On each belt axis of a soldering robot, a pin carries the toothed idler at the far end of the belt. It stands in an 8.00 mm hole through an aluminium plate 8 mm thick, and must not stick out below it. Taking the plate's top face as zero, the pin rises through a 9.1 mm wide slot in a 9 mm floor. The idler's steel hub has a 5 mm bore and is 19 mm long, from 9.5 to 28.5 mm. A size 4 DIN 6799 clip, 0.7 mm thick, keeps it on. A slide passes over at 38 mm. The belt pulls sideways at 19 mm with up to 250 N, when both strands carry 125 N. We need 900 a year.

The thin end decides the material. At its root the moment is 250 N x 9.5 mm = 2.4 N m, which on 5 mm diameter gives 194 MPa. Free-cutting stainless would be near its yield there, so the pin is turned from 42CrMo4 and blackened.

The foot is 8.025 mm for a press fit in the plate, with a chamfer to start it straight. Above it a 9 mm collar fills the slot with 0.1 mm of play and ends at 9.5 mm as the hub's shoulder. The seat is 5.006 mm, a light press for the hub. Foot and seat are ground, because turning alone would not hold these fits reliably.

The clip groove is 4 mm in diameter and 0.8 mm wide, and starts at 28.5 mm. It lies beyond the hub, so the belt does not bend it. The pin ends at 31 mm, 7 mm below the slide.

CAD program (FreeCAD, mm):

```python
"""Idler pin."""

import FreeCAD as App
import Part
from FreeCAD import Vector

RING_GRIP = 0.006
BELT_Z = 19
IDLER_HALF = 9.5
IDLER_BORE = 5
PIN_FOOT_D = 8
PIN_PRESS = 0.025
PIN_COLLAR = 9
PIN_SEAT = BELT_Z - IDLER_HALF
PIN_GROOVE = PIN_SEAT + 2 * IDLER_HALF
CLIP_D, CLIP_T = 4, 0.7  # DIN 6799


def turned(profile):
    """Revolves an outline of (diameter, z) about the z axis."""
    points = [(0, profile[0][1]), *profile, (0, profile[-1][1])]
    points.append(points[0])
    half = Part.Face(Part.makePolygon([Vector(d / 2, 0, z) for d, z in points]))
    return half.revolve(Vector(0, 0, 0), Vector(0, 0, 1), 360)


IDLER_PIN = [
    (PIN_FOOT_D - 0.6, -8), (PIN_FOOT_D + PIN_PRESS, -7), (PIN_FOOT_D + PIN_PRESS, 0), (PIN_COLLAR, 0), (PIN_COLLAR, PIN_SEAT),
    (IDLER_BORE + RING_GRIP, PIN_SEAT), (IDLER_BORE + RING_GRIP, PIN_GROOVE + 2.1), (4.2, PIN_GROOVE + 2.5),
]

pin = turned(IDLER_PIN)
groove_base = Vector(0, 0, PIN_GROOVE)
groove = Part.makeCylinder(CLIP_D, CLIP_T + 0.1, groove_base).cut(
    Part.makeCylinder(CLIP_D / 2, CLIP_T + 0.1, groove_base)
)

result = pin.cut(groove)
Part.show(result)
```
